A toy robot of 310 g dances by tilting 4.8° to each side while both feet stay on the desk, and this part is what it rolls on, over a 0.5 mm rubber pad 19 mm wide. With the leg's axis at desk level as datum, y forward, it closes a shoe whose rebate is two merged circles, R12.5 at y 0 and R13.7 at y 16.6, with its floor at z 3. The shoe's screw faces lie at z 6.5 on both centres: 2.2 x 8 mm screws with 4.2 mm heads go up there, needing at least 5 mm of thread beyond z 7.8 at the heel. One foot may take 100 N. Yearly need: 100,000.

A flat sole would tip onto its edge, so the underside is a cylinder across the foot: R79.5, or R80 with the pad. At 4.8° the contact moves 80 × sin 4.8° = 6.7 mm, inside the pad's 9.5 mm half width. The foot therefore rolls on rubber all the way.

Moulded ABS gives the crown, the edge and the screw posts in one piece. The plate is 2.3 mm thick in the middle and thins to about 1.1 at the toe's sides. Two hollow posts rise to the shoe's screw faces and carry the load straight up. Their 4.7 mm wells let the heads sit at z 5.1, so an 8 mm screw reaches z 13.1, with 5.3 mm of thread in the leg. A rib 1.2 mm wide joins the posts.

The outline has 0.15 mm of play in the rebate. A small flat at the toe keeps the gate's stub off the shoe.

The part in OpenSCAD (millimetres):

```openscad
// Sole.

$fn = 192;

DRAFT = 1;
CLEAR_D = 2.5;
WELL_D = 4.7;
HEEL_R = 12.5;
TOE_R = 13.7;
TOE_Y = 16.6;
SOLE_CROWN = 80;  // the soles are curved from side to side, so that they roll on the desk as the figure sways
PAD_T = 0.5;
SOLE_TOP = 2.8;
SOLE_POST = 6.5;
SOLE_SEAT = 5.1;
SOLE_SCREWS = [[0, 0], [0, TOE_Y]];
INSET = 0.15;
RIB_T = 1.2;
eps = 0.01;

// Round bosses or cored holes that have this diameter at their tip.
module posts(diameter, places, root, tip, draft = 0) {
    for (p = places)
        translate([p[0], p[1], root])
            cylinder(h = tip - root, d1 = diameter + 2 * (tip - root) * tan(draft), d2 = diameter);
}

// The heel and toe discs, narrowing towards the desk, with a fillet in each notch of the waist.
module footprint(inset) {
    heel = HEEL_R - inset;
    toe = TOE_R - inset;
    waist = 1 + abs(inset);
    slope = tan(DRAFT);

    // centre of the waist fillet, which touches both discs
    y = (pow(heel + waist, 2) - pow(toe + waist, 2) + TOE_Y * TOE_Y) / (2 * TOE_Y);
    x = sqrt(pow(heel + waist, 2) - y * y);

    cylinder(h = SOLE_TOP, r1 = heel - SOLE_TOP * slope, r2 = heel);
    translate([0, TOE_Y, 0])
        cylinder(h = SOLE_TOP, r1 = toe - SOLE_TOP * slope, r2 = toe);
    difference() {
        linear_extrude(SOLE_TOP)
            polygon([[0, 0], [x, y], [0, TOE_Y], [-x, y]]);
        for (side = [-1, 1])
            translate([side * x, y, -eps])
                cylinder(h = SOLE_TOP + 2 * eps,
                         r1 = waist + (SOLE_TOP + eps) * slope,
                         r2 = waist - eps * slope);
    }
}

// The cylinder that the sole follows, this high over the desk.
module crowned(height) {
    translate([0, -2 * HEEL_R, SOLE_CROWN])
        rotate([-90, 0, 0])
            cylinder(h = TOE_Y + 2 * TOE_R + 2 * HEEL_R, r = SOLE_CROWN - height, $fn = 720);
}

// The rib between the posts, narrowing upwards.
module rib() {
    root = SOLE_TOP - eps;
    low = RIB_T / 2 + eps * tan(DRAFT);
    high = RIB_T / 2 - (SOLE_SEAT - SOLE_TOP) * tan(DRAFT);
    translate([0, TOE_Y, 0])
        rotate([90, 0, 0])
            linear_extrude(TOE_Y)
                polygon([[-low, root], [low, root], [high, SOLE_SEAT], [-high, SOLE_SEAT]]);
}

difference() {
    union() {
        difference() {
            intersection() {
                footprint(INSET);
                crowned(PAD_T);
            }
            // a flat keeps the gate off the shoe's rebate
            translate([-TOE_R / 2, TOE_Y + TOE_R - 0.8, -eps])
                cube([TOE_R, 1.6, SOLE_TOP + 2 * eps]);
        }
        posts(WELL_D + 2.6, SOLE_SCREWS, SOLE_TOP - eps, SOLE_POST, DRAFT);
        rib();
    }
    posts(WELL_D, SOLE_SCREWS, -eps, SOLE_SEAT, DRAFT);
    posts(CLEAR_D, SOLE_SCREWS, SOLE_SEAT - eps, SOLE_POST + eps);
}
```
